Structural core of a centrifuge lid. Origin: rotor axis, on the underside; y to the rear; mm.
- Cover shell, inside 454 × 479, centred at y −3.5, 54 high. Four M4 screws at (±212, −206) and (±206, 196); the moulding's shrinkage varies.
- Hinge blocks begin at y 218. Hinge leaves below: M5 at x ±139 and ±177, y 203.
- Gas spring, up to 300 N, on one side only: M6 at (−197, 154). A plate 34 × 70, 3 thick, is welded on top there and spreads the pull when the open lid is pushed against its stop.
- Two lock strikers, 4 × 22.5 in section, pass through at x ±187, y −221 to −198.5, and are welded on top.
- A stiffening beam, 40 wide and 20 high, is welded across at y −150.
- Liner: four 7.1 standoffs at 97 radius, from 0°.
- Window below the centre: 32 clear view.
- The lid must press evenly on a soft seal lip at about 165 radius.
- 1,500 a year.

An even seal and a spring on one side call for stiffness, which a flat sheet lacks. I press a pan from 2 mm DC01, which forms well and can be welded. It is 444 × 454 mm with walls 30 mm high, so it fits inside the cover shell and ends 2 mm before the hinge blocks. The walls stiffen the edges and give the cross beam something to be welded to.

The holes for the cover's screws are slots of 6 × 4.5 mm that point at the lid's middle. They take up the moulding's shrinkage while still centring it.

The striker slots have 0.2 mm of play on each side, so the slots place the strikers before welding. Hinge threads are clinch nuts in 6.4 mm holes, as 2 mm sheet is too thin to tap for M5. The centre hole is 32 mm, no larger than the view.

The model, in OpenSCAD:

```openscad
// Lid plate.

$fn = 96;
eps = 0.01;

CLINCH_5 = 6.4;  // hole for an M5 self-clinching nut

SKIN = 2;
// CX, CY, HINGE_Y, STRUT_X and LATCH_Y are measured from the cabinet's front left corner; the model's origin is on the rotor's axis
CX = 236;  // the rotor's axis
CY = 272;
HINGE_Y = 498;
HINGE_X = 158;
LEAF_SCREWS = [[-19, -23], [19, -23]];
LID_MID = -11;
LID_PLATE = [444, 454];
LID_PLATE_H = 30;
LID_CORNER_R = 12;
LID_EDGE_R = 6;
SHELL_SCREWS = [[-212, -206], [212, -206], [-206, 196], [206, 196]];
SHELL_SLOT = [6, 4.5];  // under the screws' heads; they point at the lid's middle and take up the shell's shrinkage
LINER_SCREWS = [for (i = [0:3]) polar(97, 90 * i)];
PORT_R = 19;
STRUT_X = 39;
STRUT_ON_LID = 154;
LATCH_Y = 66;
STRIKER_X = 187;
STRIKER_T = 4;

STRIKER_BACK = -15;
STRIKER_TIP = 7.5;
STRIKER_SLOTS = [for (s = [-1, 1]) [s * STRIKER_X, LATCH_Y - CY + (STRIKER_BACK + STRIKER_TIP) / 2]];
STRIKER_SLOT = [STRIKER_T + 0.4, STRIKER_TIP - STRIKER_BACK + 0.4];
STANDOFF_D = 7.1;

// diameter, places
LID_HOLES = [
    [2 * PORT_R - 6, [[0, 0]]],
    [CLINCH_5, leaf_screws()],
    [STANDOFF_D, LINER_SCREWS],
    [6.6, [[STRUT_X - CX, STRUT_ON_LID]]]
];

function polar(radius, angle) = radius * [cos(angle), sin(angle)];

function leaf_screws() =
    [for (s = [-1, 1], p = LEAF_SCREWS) [s * HINGE_X, HINGE_Y - CY] + p];

// An upright corner post, rounded at its foot
module pan_corner(r, edge_r, h) {
    steps = $fn / 4;
    rotate_extrude()
        polygon(concat(
            [[0, 0]],
            [for (i = [0:steps]) [r - edge_r, edge_r] + polar(edge_r, -90 + 90 * i / steps)],
            [[r, h], [0, h]]
        ));
}

module lid_pan(inset, top = LID_PLATE_H) {
    x = LID_PLATE[0] / 2 - LID_CORNER_R;
    y = LID_PLATE[1] / 2 - LID_CORNER_R;
    translate([0, LID_MID, inset])
        hull()
            for (sx = [-1, 1], sy = [-1, 1])
                translate([sx * x, sy * y, 0])
                    pan_corner(LID_CORNER_R - inset, LID_EDGE_R - inset, top - inset);
}

module slot(size) {
    hull()
        for (s = [-1, 1])
            translate([s * (size[0] - size[1]) / 2, 0])
                circle(d = size[1]);
}

module floor_openings() {
    for (hole = LID_HOLES, p = hole[1])
        translate(p)
            circle(d = hole[0]);
    for (p = SHELL_SCREWS)
        translate(p)
            rotate(atan2(p[1], p[0]))
                slot(SHELL_SLOT);
    for (p = STRIKER_SLOTS)
        translate(p)
            square(STRIKER_SLOT, center = true);
}

module plate() {
    difference() {
        lid_pan(0);
        lid_pan(SKIN, LID_PLATE_H + eps);
        translate([0, 0, -eps])
            linear_extrude(SKIN + 2 * eps)
                floor_openings();
    }
}

plate();
```
